Two of these go into every necklace box, 100,000 a year: one faces the floor pad that the jewel lies on, the other the panel in the lid. Each covers a core of 1 mm card under 1 mm foam, 80.5 x 78.05 mm with 0.5 mm corners. The covered pad drops between wall linings 80.6 mm apart and, front to rear, into 78.4 mm. The floor pad has to stay put by friction alone, yet come out when its owner pulls a 12 mm wide ribbon, glued to the underside over 14 mm from the middle of the front edge. The other is glued down. Both are seen and touched indoors, and their backs are hidden in use.

The visible face should be soft and free of seams, so a single blank of 0.3 mm velvet is folded round the core by hand and glued on the back. The blank is die-cut with mitred corners, which keeps the folds from piling up.

Covered, the pad measures 81.1 x 78.65 mm and is 2.6 mm thick. That is 0.5 mm more than the opening's width and 0.25 mm more than its length, so the pile is squeezed and holds the floor pad without glue.

The turn-in is 15 mm wide all round. It gives the glue a good hold, and the ribbon's 14 mm lands wholly on velvet instead of across a step. The middle of the back stays bare, a window of about 50 x 48 mm, which saves cloth where it hardly shows. The edges are rounded by the thickness of the velvet as it turns over the core.

CAD program (OpenSCAD, mm):

```openscad
// Pad cover. Velvet wrapped round foam and card, and turned in on the back.

$fn = 96;

SIZE = 100;
WALL = 8.5;
REAR_WALL = 11; // thicker under the hinge cover
INNER_R = 2;
SIDE = SIZE / 2 - WALL;
FRONT = WALL - SIZE / 2;
REAR = SIZE / 2 - REAR_WALL;
CLOTH = 0.3;
LINER_CARD = 0.6;
PAD_CARD = 1;
PAD_FOAM = 1;
PAD_TURN = 15;
PAD_GRIP = 0.25; // the pile is squeezed by PAD_GRIP a side
LINER = LINER_CARD + 2 * CLOTH;
PAD_FRONT = FRONT + LINER;
PAD_REAR = REAR - LINER_CARD - CLOTH + PAD_GRIP;
CORE_W = 2 * (SIDE - LINER + PAD_GRIP - CLOTH);
CORE_L = PAD_REAR - PAD_FRONT - 2 * CLOTH;
CORE_R = INNER_R - LINER - CLOTH;
PAD_T = PAD_CARD + PAD_FOAM + 2 * CLOTH;

module sheet(width, length, thickness, radius) {
    linear_extrude(thickness)
        offset(r = radius)
            square([width - 2 * radius, length - 2 * radius], center = true);
}

// A round post with its top and bottom edges rounded by edge_r
module soft_post(thickness, radius, edge_r) {
    rotate_extrude($fn = 48)
        polygon(concat(
            [[0, 0]],
            [for (a = [-90:15:0])
                [radius - edge_r + edge_r * cos(a), edge_r + edge_r * sin(a)]],
            [for (a = [0:15:90])
                [radius - edge_r + edge_r * cos(a), thickness - edge_r + edge_r * sin(a)]],
            [[0, thickness]]
        ));
}

// A sheet with its top and bottom edges rounded by edge_r
module soft_sheet(width, length, thickness, radius, edge_r) {
    hull()
        for (x = [-1, 1], y = [-1, 1])
            translate([x * (width / 2 - radius), y * (length / 2 - radius), 0])
                soft_post(thickness, radius, edge_r);
}

difference() {
    soft_sheet(CORE_W + 2 * CLOTH, CORE_L + 2 * CLOTH, PAD_T, CORE_R + CLOTH, CLOTH);
    translate([0, 0, CLOTH])
        sheet(CORE_W, CORE_L, PAD_CARD + PAD_FOAM, CORE_R);
    cube([CORE_W - 2 * PAD_TURN, CORE_L - 2 * PAD_TURN, PAD_T], center = true);
}
```
